Air and dirt enter a robot vacuum's removable bin through a window in its front. This piece lines the window and keeps the dirt in when the bin is carried. Datum: the window's middle on the bin's outer face.
- The wall is 2 mm thick. The window is 48 x 17 mm with R3.5 corners, and has a rebate outside, about 1 mm wider all round and 0.85 deep.
- Inside the bin, a partition meets this wall 26.3 mm to the right of the datum, seen from the front, in a corner of R3.
- A duct of 45 x 14 mm faces it. A foam ring, 3 mm wide, presses on the bin round the duct's mouth and slides over it when the bin is lifted.
- Up to 1.2 kPa of suction must open the way inward, by 60 degrees; without suction it closes by itself.
- Users rinse the bin, and should be able to replace this piece without tools.
- 60,000 a year.

Frame, hinge and flap can be one piece if the material bends, so I mould it in TPE. It is then also its own fastener.

The frame buttons into the window. Outside, a bead 0.8 mm thick fills the rebate and stays flush, so the foam ring slides over it. Inside, a lip overlaps the wall by 1.5 mm, except at its right end. Between them the frame is 0.3 mm oversize on each side and seals by its own squeeze. Its opening is 45 x 14 mm, the size of the duct, with a 0.7 mm bevel at the mouth. At its right end the lip overlaps the wall by only 0.5 mm: with 1.5 mm it would reach 25.5 mm from the middle, run 0.9 mm into the rounded corner at the partition, and not lie flat. The short end still meets the curve by about 0.2 mm, which the soft lip takes up.

The flap is 47 x 14 mm and 0.9 thick, and hangs 0.5 mm behind the frame by two straps, each 2.5 mm wide and with 3 mm free to bend. They run up to feet 0.5 mm high on the back of the frame. Full suction pushes on the flap through 45 x 13 mm of the opening, with 1.2 kPa x 585 mm² = 0.7 N, while the narrow straps resist little and bring it back.

The flap overlaps the frame by 1 mm at the bottom and both sides, so dirt in a tipped bin presses it onto the frame. A flap of 43 x 12 mm, 2 mm smaller each way than the opening, would have no seat: it would swing outward and let the dirt fall out, because the straps yield to dirt as easily as to suction. The flap's top stays 1 mm below the upper edge of the opening, so that it can swing inward. Fine dust can still pass there and beside the straps, and also through the 0.5 mm gap until something presses the flap shut. The mould's steel in that gap is pulled out through the soft frame, which stretches by 2 mm to let it pass.

The part in FreeCAD (millimetres):

```python
"""Inlet flap. A soft frame that is buttoned into the bin's inlet by its bead, and the flap that hangs from it by two straps; z = 0 is the bin's outer face, and the window's middle lies at x = 0, y = 31.5."""

import FreeCAD as App
import Part
from FreeCAD import Vector

SIDES = (-1, 1)
DUCT_HALF = 22.5
DUCT_Z = (24.5, 38.5)
WINDOW_CHAMFER = 0.7
INLET_BEAD = 0.8


def box(x0, x1, y0, y1, z0, z1, r=0):
    """A block from z0 down to z1, its upright edges rounded by r."""
    solid = Part.makeBox(x1 - x0, y1 - y0, z0 - z1, Vector(x0, y0, z1))
    if r:
        solid = solid.makeFillet(r, [e for e in solid.Edges if e.BoundBox.ZLength > 0.1])
    return solid


def inlet(less, z0, z1):
    return box(-DUCT_HALF - 1.5 + less, DUCT_HALF + 1.5 - less, DUCT_Z[0] - 1.5 + less, DUCT_Z[1] + 1.5 - less, z0, z1, 3.5 - less)


frame = inlet(-0.3, 0, -3.2)
frame = frame.multiFuse([inlet(-INLET_BEAD, 0, -INLET_BEAD), inlet(-1.5, -2.1, -3.2)])
frame = frame.cut(box(DUCT_HALF + 2, DUCT_HALF + 4, DUCT_Z[0] - 4, DUCT_Z[1] + 4, -2, -3.3))  # the lip is shorter at the partition's rounded corner
frame = frame.cut(inlet(1.5, 1, -4.2)).removeSplitter()

# the window's edge on the outer face
window_edges = [
    e for e in frame.Edges
    if abs(e.CenterOfMass.z) < 0.01
    and abs(e.CenterOfMass.x) < DUCT_HALF + 0.1
    and DUCT_Z[0] - 0.1 < e.CenterOfMass.y < DUCT_Z[1] + 0.1
]
frame = frame.makeChamfer(WINDOW_CHAMFER, window_edges)

flap = box(-DUCT_HALF - 1, DUCT_HALF + 1, DUCT_Z[0] - 1, DUCT_Z[1] - 1, -3.7, -4.6, 2)  # the flap, which closes onto the frame's back
straps = []
for side in SIDES:
    x, y = side * 12, DUCT_Z[1] - 1.5
    flap = flap.cut(box(x - 2.25, x + 2.25, y - 1.5, y + 1.5, -3.6, -4.7))
    straps.append(box(x - 1.25, x + 1.25, y - 2, y + 3.5, -3.7, -4.6))
    straps.append(box(x - 1.25, x + 1.25, y + 1.5, y + 3.5, -3, -4))  # the straps' feet

result = frame.multiFuse([flap] + straps).removeSplitter()
Part.show(result)
```
